At one end of a boat's hull, two 2.35 mm ASA skins meet in an upright plane, and their seam must be lapped inside from the keel up the stem. The keel's own lap ends 575 mm from midships; from there the hull's outline turns up through a 140 mm radius into a stem raked at 7°, which reaches 750 mm at a height of 368 mm, and a plate closes the leg from 362 mm up. One skin is flat, 17 mm from the seam; the other bulges, at 130 mm height from about 36 mm off the seam at the stem to 103 mm at the keel lap's end. It must take knocks from stones and stay bonded in a foam-filled hull; eight are needed a year.

This seam turns upward while one skin swells sideways. A flat strip can't follow both curves without creasing, and a mould for eight pieces a year wouldn't pay. I print the strap in PA12 powder, standing on its end.

It is a channel 2 mm thick that follows the inside of both skins with a 0.1 mm glue gap. Its sides reach in to 34 mm from the hull's outline, which gives each skin a broad bond. Between them the web backs the seam itself, where a stone strikes first.

The strap begins where the keel's lap ends, so the seam is covered without a double layer. It stops at 356 mm, about 6 mm below the plate that closes the leg, so that the plate can seat freely.

CAD program (CadQuery, mm):

```python
"""Right stem strap. A channel that laps both halves from the keel strap's end round the forefoot and up the stem"""

import math
import cadquery as cq

LENGTH = 1500
HULL_WALL = 2.35
DRAFT = 3
BOND = 0.1  # glue line
SHEER = 368  # where the deck meets the legs
STEM_R = 15
PLY = 6
HULL_B, STEM_B, STEM_RAKE, FOREFOOT_R = 165, 34, 7, 140
BELLY_Z, BELLY_H, LEG_SHARE, FULLNESS = 130, 70, 0.22, 4  # the inner side is fullest at the waterline, and stays full toward the ends
SEAM_T = 2
SEAM_SIDE = 34
KEEL_X = 575


def tan(degrees):
    return math.tan(math.radians(degrees))


def block(x0, x1, y0, y1, z0, z1):
    return cq.Workplane("XY").box(x1 - x0, y1 - y0, z1 - z0, centered=False).translate((x0, y0, z0))


def hull_depth(x, z):
    """From a hull's seam to its bellied inner side."""
    belly = LEG_SHARE + (1 - LEG_SHARE) * math.exp(-((z - BELLY_Z) / BELLY_H) ** 2)
    return STEM_B / 2 + (HULL_B - STEM_B) * (1 - (2 * x / LENGTH) ** FULLNESS) * belly


def normal(height, x, y):
    return cq.Vector(height(x - 0.5, y) - height(x + 0.5, y), height(x, y - 0.5) - height(x, y + 0.5), 1).normalized()


def spaced(first, last, count):
    return [first + (last - first) * k / (count - 1) for k in range(count)]


def below(height, xs, ys, by=0.0):
    """All that lies under a faired surface."""
    points = [[cq.Vector(x, y, height(x, y)) + normal(height, x, y) * by for y in ys] for x in xs]
    face = cq.Face.makeSplineApprox(points, tol=0.005, maxDeg=5)
    return cq.Workplane(obj=cq.Solid.extrudeLinear(face, cq.Vector(0, 0, -500)))


def hull_profile(top, grow):
    """A hull's outline from keel to top, seen from the side."""
    stem = lambda z: LENGTH / 2 - (SHEER - z) * tan(STEM_RAKE)
    points = [(-stem(0), 0), (stem(0), 0), (stem(top), top), (-stem(top), top)]
    side = cq.Wire.makePolygon([cq.Vector(x, y, 0) for x, y in points], close=True)
    side = side.fillet2D(FOREFOOT_R, [v for v in side.Vertices() if v.Center().y < 1])
    return cq.Workplane(obj=side.offset2D(grow, "intersection")[0]).toPending()


def hull_body(inner, wall=0.0):
    """Half a hull, lying on its seam, y up the stem; it runs on past the seam and the sheer. With wall, the room inside."""
    past, top = 10, SHEER + 30
    side = hull_profile(top, past * tan(DRAFT) - wall)
    depth = HULL_B if inner else past + STEM_B / 2 - wall
    half = side.extrude(depth, taper=DRAFT).translate((0, 0, -past))
    if inner:
        half = half.intersect(below(hull_depth, spaced(-765, 765, 11), spaced(-15, top + 15, 30), -wall))
    return half.faces(">Z").edges().filter(lambda e: e.Center().y < SHEER).fillet(STEM_R - wall)


def hull_room(wall):
    """The room inside both halves of a hull."""
    inner = hull_body(True, wall).intersect(block(-LENGTH, LENGTH, 0, SHEER, 0, HULL_B))
    flat = hull_body(False, wall).mirror("XY").intersect(block(-LENGTH, LENGTH, 0, SHEER, -HULL_B, 0))
    return inner.union(flat)


def stem_band():
    """All that lies outside the inner face of a stem strap."""
    middle = hull_profile(SHEER + 2 * SEAM_SIDE, -SEAM_SIDE).extrude(HULL_B, both=True)
    return (
        block(KEEL_X, LENGTH / 2, 0, SHEER - 2 * PLY, -STEM_B, HULL_B - STEM_B)
        .cut(middle)
        .cut(hull_room(HULL_WALL + BOND + SEAM_T))
    )


result = stem_band().intersect(hull_room(HULL_WALL + BOND), clean=True)
```
